In a 10 kW, 2.45 GHz microwave line, this piece of rectangular waveguide hands the wave over to an upright coaxial line. Datum: the coaxial axis, at the guide's mid height.

What it must meet:
- Inside, WR340: 86.36 × 43.18 mm
- From below, a tube of 55.9 mm plugs into the floor. From above, a cone of 45.9 mm plugs into the roof. Each carries a sprung contact ring in a groove 3.4 mm wide, centred 3.5 mm outside the guide's inner face, which needs a smooth track.
- Behind: a flange joint 118 mm from the axis
- In front: a sliding short whose face moves from 60 to 120 mm before the axis. It is 65 mm long with its screw heads, and must stay inside. Its housing closes the end with four M4 screws, 76 × 52 mm apart.
- Plates above and below bear on it over 116 mm of its length. Vacuum presses the upper one down with 3.1 kN, and four M8 bolts pull the two together.
- The flange is brazed on.
- 100 a year

The contact rings ask for depth. Each needs a track from about 2 to 5 mm into the wall, and a thin-walled guide would end inside it. I take a heavy extruded section, 100 × 62 mm outside, which leaves 9.4 mm in roof and floor. Those walls also have room for four M4 threads, 11 mm deep, in the front end, so the short's housing needs no flange.

The material is 6063, which extrudes well and can be brazed. The bore comes true from the extrusion, so the piece is only sawn, bored and faced. Facing waits until the flange is on.

It reaches 186 mm to the front, because the short's back end comes to 120 + 65 = 185 mm. The floor is bored 56 mm and the roof 46 mm, both with a 0.5 mm lead-in so that the rings slide in unharmed. The 3.1 kN is no trouble: two side walls 6.8 mm thick over 116 mm see 2 MPa. Even 10 kN from each bolt would add only 25 MPa.

The part in build123d (millimetres):

```python
"""Converter guide."""

import math
from build123d import *

COAX_BORE = 46
COAX_SPIGOT = 56
G18, G14, G34 = 9.73, 13.157, 26.44  # pipe threads, ISO 228
PITCHES = {3: 0.5, 4: 0.7, 5: 0.8, 6: 1, 8: 1.25, 10: 1.5, 12: 1.75, G18: 0.907, G14: 1.337, G34: 1.814}
GUIDE_BORE = (86.36, 43.18)
GUIDE_W = 100
GUIDE_H = 62
GUIDE_R = 3
GUIDE_END = -186
TUNER_Y = 118
HOUSING_SCREWS = (76, 52)
UP = (0, 0, 1)
DOWN = (0, 0, -1)
RIGHT = (1, 0, 0)
FRONT = (0, -1, 0)
BACK = (0, 1, 0)
HANGING = (Align.CENTER, Align.CENTER, Align.MAX)


def at(point, z=UP, x=None):
    """A place whose z axis points along z."""
    return Plane(origin=point, z_dir=z, x_dir=x or (BACK if abs(z[0]) == 1 else RIGHT)).location


def corners(w, h, centre=(0, 0)):
    return [(centre[0] + i * w / 2, centre[1] + j * h / 2) for i in (-1, 1) for j in (-1, 1)]


def drill(places, d, depth):
    """Holes that go in against each place's z."""
    with Locations(*places):
        Cylinder(d / 2, depth, align=HANGING, mode=Mode.SUBTRACT)


def drill_blind(places, d, depth, point=140):
    """Holes that end in the drill's point."""
    drill(places, d, depth)
    with Locations(*[place * Pos(0, 0, -depth) for place in places]):
        Cone(0, d / 2, d / 2 / math.tan(math.radians(point / 2)), align=HANGING, mode=Mode.SUBTRACT)


def core(thread, pitch=None):
    """The tap drill."""
    return round(thread - (pitch or PITCHES[thread]) + 0.01, 1)


def tapped(places, thread, depth):
    """Blind threads; the tap drill goes two pitches deeper."""
    drill(places, thread, depth)
    drill_blind(places, core(thread), depth + 2 * PITCHES[thread])


def lead_in(places, d, size=0.5):
    with Locations(*places):
        Cone(d / 2, d / 2 + size, size, align=HANGING, mode=Mode.SUBTRACT)


def seat(places, d, depth):
    """H7 bores with a lead-in."""
    drill(places, d, depth)
    lead_in(places, d)


def guide_tube(y0, y1):
    """Heavy-wall WR340 along y."""
    with BuildSketch(Plane((0, y0, 0), RIGHT, BACK)) as section:
        RectangleRounded(GUIDE_W, GUIDE_H, GUIDE_R)
        Rectangle(*GUIDE_BORE, mode=Mode.SUBTRACT)
    extrude(section.sketch, y1 - y0)


with BuildPart() as guide:
    guide_tube(GUIDE_END, TUNER_Y)
    seat([at((0, 0, GUIDE_H / 2))], COAX_BORE, GUIDE_H / 2)
    seat([at((0, 0, -GUIDE_H / 2), DOWN)], COAX_SPIGOT, GUIDE_H / 2)
    tapped([at((x, GUIDE_END, z), FRONT) for x, z in corners(*HOUSING_SCREWS)], 4, 11)

result = guide.part
```
